This is the right half of a model airplane's horizontal tail, without its end cap. It must slide off sideways after one screw is undone, so that the elevator's hinge rod can be drawn.

Datum: x outboard from the centre plane; y aft and z up from the axis of a 5 mm carbon spar that runs through to x 165.
- Root face x 13.5: symmetric section, leading edge y -67, 13.3 mm thick.
- Outer face x 154: leading edge y -34, 8.8 mm thick. The end cap is fixed there.
- Elevator hinge at y 27, nose radius 2.4 mm, 30 degrees each way.
- A tongue from the fuselage reaches x 26, y -61 to -53.5, z -2.7 to 1.5, with a pilot hole for a 2 mm tapping screw at x 21, y -57.5.

Load: 9 N downward at x 85 on the spar line. Keep it light. 60 a year.

The spar carries the 9 N, so the printed piece only has to hold its shape and pass the load on. A skin of 0.48 mm in foamed PLA does that. One web stands on the spar line, with a thin tube around the spar bored to 5.2 mm for sliding. A second web stiffens the front.

It prints standing on its outer rib, because the root has openings that would otherwise need a roof. The part of the root rib behind the spar grows out of both skins at 45 degrees.

The nose is solid around the tongue's slot, which has 0.15 mm of play fore and aft. The tongue stops the half from turning about the round spar. The screw enters from above through a 2.3 mm hole, with its head in a recess, and only keeps the half from sliding off. A round cove leaves 0.5 mm around the elevator's nose.

The model, in CadQuery:

```python
"""Right stabiliser. Here y runs aft from the airplane's nose and z up from its belly, so the spar's axis lies at y 744, z 23.
The half is built on the left and mirrored, so the finished piece lies at negative x."""

import math
import cadquery as cq

SKIN = 0.48  # one bead, on the flying surfaces
RIB = 0.9
GLUE_PLAY = 0.2  # on the diameter of a rod that is glued or pushed in
EDGE = 0.8  # thickness of every trailing edge
LEAD_IN = 0.4  # chamfer at the mouth of a bore
STAB_Z, STAB_TE, STAB_ROOT_X, STAB_TIP_X = 23, 796, 13.5, 154
STAB_ROWS = [(0, 677, 0.11), (30, 678, 0.11), (60, 681, 0.107), (95, 688, 0.103), (125, 697, 0.1), (STAB_TIP_X, 710, 0.1)]
STAB_WINDOWS = [(716, 724, STAB_Z, 3), (728, 739, STAB_Z, 4), (750, 765, STAB_Z, 3)]  # in the ribs at the tip's joint
TAIL_SPAR_Y = 744
TAIL_SPAR_D = 5
ELEVATOR_CHORD, ELEVATOR_NOSE = 25, 2.4
COVE_GAP = 0.5
LIP = 2
TAIL_SLOT_X = 28
STAB_SCREW_X, STAB_SCREW_Y, STAB_SCREW_Z, STAB_RECESS = 21, 686.5, STAB_Z + 2.8, (8, 5)
STAB_TONGUE = (26, 683, 690.5, STAB_Z - 2.7, STAB_Z + 1.5)  # outer end, y from and to, z from and to


def smooth(rows, count):
    """Rows at even steps, on curves that pass through the given ones and never overshoot them."""
    steps = [math.hypot(b[0] - a[0], max(abs(v - u) for u, v in zip(a[1:], b[1:]))) for a, b in zip(rows, rows[1:])]
    rates = [[(v - u) / h for u, v in zip(a, b)] for a, b, h in zip(rows, rows[1:], steps)]
    slopes = [rates[0], *([2 * p * q / (p + q) if p * q > 0 else 0 for p, q in zip(a, b)] for a, b in zip(rates, rates[1:])), rates[-1]]
    out = []
    for i in range(count):
        s, k = i * sum(steps) / (count - 1), 0
        while k < len(steps) - 1 and s > steps[k]:
            s, k = s - steps[k], k + 1
        t, h = s / steps[k], steps[k]
        out.append(tuple((1 + 2 * t) * (1 - t) ** 2 * a + t * (1 - t) ** 2 * h * p + t * t * (3 - 2 * t) * b + t * t * (t - 1) * h * q
                         for a, b, p, q in zip(rows[k], rows[k + 1], slopes[k], slopes[k + 1])))
    return out


def between(rows, at):
    """The row at a place between the given ones."""
    k = min(max(sum(r[0] <= at for r in rows), 1), len(rows) - 1)
    t = (at - rows[k - 1][0]) / (rows[k][0] - rows[k - 1][0])
    return tuple(a + (b - a) * t for a, b in zip(rows[k - 1], rows[k]))


def root_of(f, low, high):
    """Where f changes its sign between low and high."""
    for _ in range(50):
        mid = (low + high) / 2
        low, high = (mid, high) if (f(mid) > 0) == (f(low) > 0) else (low, mid)
    return low


def half_thick(u, chord, ratio):
    """Half the thickness of a NACA four-digit section at the fraction u of its chord."""
    return 5 * ratio * chord * (0.2969 * math.sqrt(u) - 0.126 * u - 0.3516 * u ** 2 + 0.2843 * u ** 3 - 0.1036 * u ** 4) + EDGE / 2 * u


def stab_foil(row, wall=0.0, nose=0.0):
    """An airfoil from its leading to its trailing edge; with wall, the room inside it, which begins nose behind the leading edge."""
    x, lead_y, ratio = row
    chord = STAB_TE - lead_y

    def square(u):
        h = half_thick(u, chord, ratio)
        slope = (half_thick(u + 1e-5, chord, ratio) - h) / (1e-5 * chord)
        return h * h - 2 * h * wall * math.hypot(1, slope) + wall * wall

    first = max(nose, 1.3 * wall) / chord
    last = root_of(lambda u: half_thick(u, chord, ratio) - wall - 0.5, 0.3, 1) if wall else 1
    spots = [first + (last - first) * (k / 12) ** 2 for k in range(13)]
    highs = [0] + [math.sqrt(max(square(u), 0.01)) * (min(1, math.sqrt((u - first) * chord / nose)) if nose else 1) for u in spots[1:]]
    upper, lower = ([cq.Vector(x, lead_y + chord * u, STAB_Z + way * h) for u, h in zip(spots, highs)] for way in (1, -1))
    points = upper[::-1] + lower[1:]
    return cq.Wire.assembleEdges([cq.Edge.makeSpline(points, parameters=list(range(25))), cq.Edge.makeLine(points[-1], points[0])])


def block(x0, x1, y0, y1, z0, z1):
    return cq.Workplane("XY").box(x1 - x0, y1 - y0, z1 - z0, centered=False).translate((x0, y0, z0))


def spanwise_rod(x0, x1, y, d):
    return cq.Workplane("YZ", origin=(x0, y, STAB_Z)).circle(d / 2).extrude(x1 - x0)


def web(start, end, bead=SKIN):
    """An upright wall of one bead between two points of the plan."""
    (x0, y0), (x1, y1) = start, end
    points = [(x0, y0 - bead / 2), (x1, y1 - bead / 2), (x1, y1 + bead / 2), (x0, y0 + bead / 2)]
    return cq.Workplane("XY").polyline(points).close().extrude(140)


def rib(x0, x1, windows):
    """A rib across the span with round-ended windows (y from, y to, z, height)."""
    plate = block(x0, x1, 150, 850, 0, 140)
    for y0, y1, z, high in windows:
        window = cq.Workplane("YZ", origin=(x0, (y0 + y1) / 2, z)).slot2D(y1 - y0, high).extrude(x1 - x0)
        plate = plate.cut(window)
    return plate


def stab_rows():
    """Stations of a stabiliser half, from its root to its tip."""
    fine = smooth(STAB_ROWS, 60)
    return [between(fine, STAB_ROOT_X + (STAB_TIP_X - STAB_ROOT_X) * k / 6) for k in range(7)]


def stabiliser():
    """The left half, which slides on the spar."""
    rows, (reach, y0, y1, z0, z1), x = stab_rows(), STAB_TONGUE, STAB_TIP_X
    hinge_y = STAB_TE - ELEVATOR_CHORD
    cove_radius = ELEVATOR_NOSE + COVE_GAP
    bore = TAIL_SPAR_D + GLUE_PLAY

    root = [(0, STAB_Z - 8), (STAB_ROOT_X + 9, STAB_Z - 8), (STAB_ROOT_X + 1, STAB_Z), (STAB_ROOT_X + 9, STAB_Z + 8), (0, STAB_Z + 8)]  # the root rib grows out of both skins
    tongue = [(0, 670), (reach + 26, 670), (reach + 1.2, y1 + 1.2), (0, y1 + 1.2)]
    keeps = [
        rib(x - RIB, x + 2, STAB_WINDOWS),
        web((0, TAIL_SPAR_Y), (x + 2, TAIL_SPAR_Y)),
        web((TAIL_SLOT_X + 2, 706), (x + 2, 726)),
        spanwise_rod(0, x + 2, TAIL_SPAR_Y, bore + 2 * SKIN),  # the printed tube round the spar
        cq.Workplane("XZ", origin=(0, 800, 0)).polyline(root).close().extrude(800 - TAIL_SPAR_Y),
        cq.Workplane("XY").polyline(tongue).close().extrude(40),
        block(-20, 170, hinge_y - cove_radius - 1, hinge_y + 60, STAB_Z - 15, STAB_Z + 15),  # the false spar that the cove is cut in
    ]
    inside = [(rows[0][0] - 1, *rows[0][1:]), *rows[1:-1], (rows[-1][0] + 1, rows[-1][1] + 0.5, rows[-1][2])]
    room = cq.Solid.makeLoft([stab_foil(r, SKIN, 1) for r in inside]).cut(*(keep.val() for keep in keeps))
    half = cq.Workplane(obj=cq.Solid.makeLoft([stab_foil(r) for r in rows])).cut(cq.Workplane(obj=room))

    # What the fixed surface leaves free for the moving one
    half = half.cut(spanwise_rod(-20, 170, hinge_y, 2 * cove_radius))
    half = half.cut(block(-20, 170, hinge_y - LIP, hinge_y + 60, STAB_Z - 15, STAB_Z + 15))

    # The spar's bore and its lead-in
    half = half.cut(spanwise_rod(0, x + 10, TAIL_SPAR_Y, bore))
    mouth = cq.Solid.makeCone(bore / 2 + LEAD_IN + 0.3, bore / 2 - 0.1, LEAD_IN + 0.4,
                              cq.Vector(STAB_ROOT_X - 0.3, TAIL_SPAR_Y, STAB_Z), cq.Vector(1, 0, 0))
    half = half.cut(cq.Workplane(obj=mouth))

    # The tongue's pocket, its screw and the recess for the screw's head
    half = half.cut(block(0, reach + 0.3, y0 - 0.15, y1 + 0.15, z0 - 0.4, z1))
    half = half.cut(cq.Workplane("XY", origin=(STAB_SCREW_X, STAB_SCREW_Y, STAB_SCREW_Z - 6.6)).circle(2.3 / 2).extrude(7))
    half = half.cut(cq.Workplane("XY", origin=(STAB_SCREW_X + 1, STAB_SCREW_Y, STAB_SCREW_Z)).slot2D(*STAB_RECESS).extrude(5))
    return half


left = stabiliser()

result = left.mirror("YZ")
```
